This part hangs a wafer robot's drive module in a fixed tube and carries its turning magnet ring. Datum: the front face of its floor, on the axis, z to the rear.

- Tube: bore 146.6 mm, seat for a rim of up to 149.5 mm at z 44, notches for 3 mm pins at z 42.3, at 180 and 15 degrees.
- Ring bearing: bore 50, from z -21.4 to -13.4. A 54.5 mm clamp ring presses on its front, held by six M3 screws on a 43 mm circle, the first at 30 degrees. The ring leaves a core of 61 mm diameter free ahead of the floor and turns 2 mm from it.
- Gear case: front face at z 7.6, nose 31.96 mm, four M4 threads on a 50 mm square, 3 mm dowel at (-25, 16).
- Home switch: passes through the floor, 16 mm wide, x 30.3 to 46.7 while it goes in. Its screw faces +x at z 17.3 and needs a driver. Its bracket is 28 mm wide behind the floor and butts on the floor's rear face, on both sides of the switch.

It takes 8 N m and holds 4 kg. Keep it under 0.9 kg. 400 a year.

The tube fit, the bearing seat and the gear case's pilot must share one axis, so this is one turned piece. In 6061 it weighs about 0.7 kg; steel would be 2.1 kg. It is turned from billet, milled, drilled and black anodised.

A 1.6 mm lip hangs on the tube's seat. The wall is 7.8 mm thick and holds the pressed pins, which take 8 N m / 73.3 mm = 109 N. The nose tapers from 146.6 to 135 mm, which guides the cup into the bore.

The floor is 7.6 mm. Counterbores 4.4 mm deep sink the M4 heads below the face, clear of the ring, and leave 3.2 mm under them. The boss ends 0.3 mm short of the bearing's race, so the clamp ring bears on the race and not on the boss.

A 19 x 20 mm window passes the switch, and an 8 mm hole in the wall lets the driver reach its screw. A flat pocket, 28 mm wide, is milled in the opposite wall.

The model, in CadQuery:

```python
"""Cup mount."""

import math
import cadquery as cq

PITCH = {2: 0.4, 2.5: 0.45, 3: 0.5, 4: 0.7, 5: 0.8}
CLEAR = {2: 2.4, 2.5: 2.9, 3: 3.4, 4: 4.5, 5: 5.5}
TAP_DEPTH = {2.5: 6, 3: 7, 4: 7}
DRILL_POINT = 140
PIN_HOLE = 2.98
LEAD_IN = 0.5
CLAMP_GAP = 0.3  # a race stands this much proud of its seat; the clamp rings' screws are drawn to 0.25 N m only
RACE_BORE = 50
RACE_W = 8
RACE_AT = 7
INNER_SHOULDER_D = 54.5
CLAMP_SCREWS = 6
INNER_PCD = 43
CUP_AT = 28.4  # RACE_AT and BRACKET_SCREW_Z count from a plane this far ahead of the floor's front face
CUP_D = 146.6  # slides in the hub tube
CUP_L = 45.6
CUP_BORE = 131
CUP_NOSE_D = 135
TAPER_L = 6.6
LIP_D = 149
LIP_T = 1.6
FLOOR_T = 7.6
FLOOR_FILLET = 2
PILOT_D = 32
POCKET_W = 28
POCKET_END = 39
POCKET_R = 6.5
POCKET_FLOOR = 71
CUP_PIN_Z = 42.3
CUP_PIN_ANGLES = (180, 15)  # the far pin is off the line, so that the module seats one way only
DRIVER_WAY = 8  # in the far wall, for the sensor bracket's screw
WINDOW_X = (28.5, 47.5)  # way for the home switch
WINDOW_W = 20
WINDOW_R = 4.5
MOUNT_SQUARE = 50
MOUNT_BORE_D, MOUNT_BORE_H = 8, 4.4
DOWEL_XY = (-25, 16)
DOWEL_WAY = 3.2
BRACKET_SCREW_Z = 45.7


def on_front(z):
    """A workplane on the face at z, which looks to -z."""
    return cq.Workplane(cq.Plane((0, 0, z), (1, 0, 0), (0, 0, -1)))


def facing(x, y, z, normal):
    """A workplane on the cup's wall: its x runs to the rear, its z along the normal."""
    return cq.Workplane(cq.Plane((x, y, z), (0, 0, 1), normal))


def chamfered(corners):
    """An outline from corners (u, v) and (u, v, chamfer)."""
    points = []
    for k, (u, v, *size) in enumerate(corners):
        if not size:
            points.append((u, v))
            continue
        for other in (corners[k - 1], corners[(k + 1) % len(corners)]):
            share = size[0] / math.dist((u, v), other[:2])
            points.append((u + (other[0] - u) * share, v + (other[1] - v) * share))
    return points


def turned(corners):
    """A round piece about Z, from corners (radius, z) and (radius, z, chamfer)."""
    return cq.Workplane("XZ").polyline(chamfered(corners)).close().revolve(360, (0, 0, 0), (0, 1, 0))


def drill_depth(d, depth):
    """How deep the full diameter of a tap drill goes."""
    return depth + 3 * PITCH[d]


def point_length(d):
    return d / 2 / math.tan(math.radians(DRILL_POINT / 2))


def tapped(d, depth=None):
    """A blind tapped hole that runs down from z = 0."""
    depth = depth or TAP_DEPTH[d]
    core, deep = d - PITCH[d], drill_depth(d, depth)
    return turned([(0, 0), (0, -deep - point_length(core)), (core / 2, -deep), (core / 2, -depth), (d / 2, -depth), (d / 2, 0)])


BOSS_END = RACE_AT + CLAMP_GAP - CUP_AT
BOSS_SHOULDER = RACE_AT + RACE_W - CUP_AT
CUP_PIN_WAYS = [(math.cos(math.radians(angle)), math.sin(math.radians(angle)), 0) for angle in CUP_PIN_ANGLES]

wall, lip = CUP_D / 2, CUP_L - LIP_T
cup = turned([
    (PILOT_D / 2, BOSS_END, LEAD_IN), (RACE_BORE / 2, BOSS_END, LEAD_IN), (RACE_BORE / 2, BOSS_SHOULDER),
    (INNER_SHOULDER_D / 2, BOSS_SHOULDER), (INNER_SHOULDER_D / 2, 0), (CUP_NOSE_D / 2, 0), (wall, TAPER_L),
    (wall, lip), (LIP_D / 2, lip), (LIP_D / 2, CUP_L, 0.3), (CUP_BORE / 2, CUP_L, LEAD_IN),
    (CUP_BORE / 2, FLOOR_T), (PILOT_D / 2, FLOOR_T, LEAD_IN)])
cup = (
    cup.edges("%CIRCLE")
    .filter(lambda e: abs(e.Center().z - FLOOR_T) < 0.01 and e.radius() > PILOT_D)
    .fillet(FLOOR_FILLET)
)

# Flat pocket in the wall, open toward the ring
pocket = (
    cq.Workplane("XY")
    .box(wall, POCKET_W, POCKET_END, centered=(False, True, False))
    .edges("|X and >Z")
    .fillet(POCKET_R)
    .translate((-POCKET_FLOOR - wall, 0, 0))
)
cup = cup.cut(pocket)

# Alignment pins under the lip
through_wall = wall - CUP_BORE / 2 + 1
for way in CUP_PIN_WAYS:
    cup = cup.cut(facing(wall * way[0], wall * way[1], CUP_PIN_Z, way).circle(PIN_HOLE / 2).extrude(-through_wall))
cup = cup.cut(facing(wall, 0, BRACKET_SCREW_Z - CUP_AT, (1, 0, 0)).circle(DRIVER_WAY / 2).extrude(-through_wall))

window = (
    cq.Workplane("XY")
    .center(sum(WINDOW_X) / 2, 0)
    .rect(WINDOW_X[1] - WINDOW_X[0], WINDOW_W)
    .extrude(FLOOR_T)
    .edges("|Z")
    .fillet(WINDOW_R)
)
dowel_way = cq.Workplane("XY").center(*DOWEL_XY).circle(DOWEL_WAY / 2).extrude(FLOOR_T)
cup = cup.cut(window).cut(dowel_way)

cup = (
    cup.copyWorkplane(on_front(0))
    .rect(MOUNT_SQUARE, MOUNT_SQUARE, forConstruction=True)
    .vertices()
    .cboreHole(CLEAR[4], MOUNT_BORE_D, MOUNT_BORE_H, FLOOR_T)
)

clamp_hole = tapped(3).val()
clamp_holes = (
    on_front(BOSS_END)
    .polarArray(INNER_PCD / 2, 30, 360, CLAMP_SCREWS)
    .eachpoint(lambda loc: clamp_hole.moved(loc), True)
)
cup = cup.cut(clamp_holes)

result = cup
```
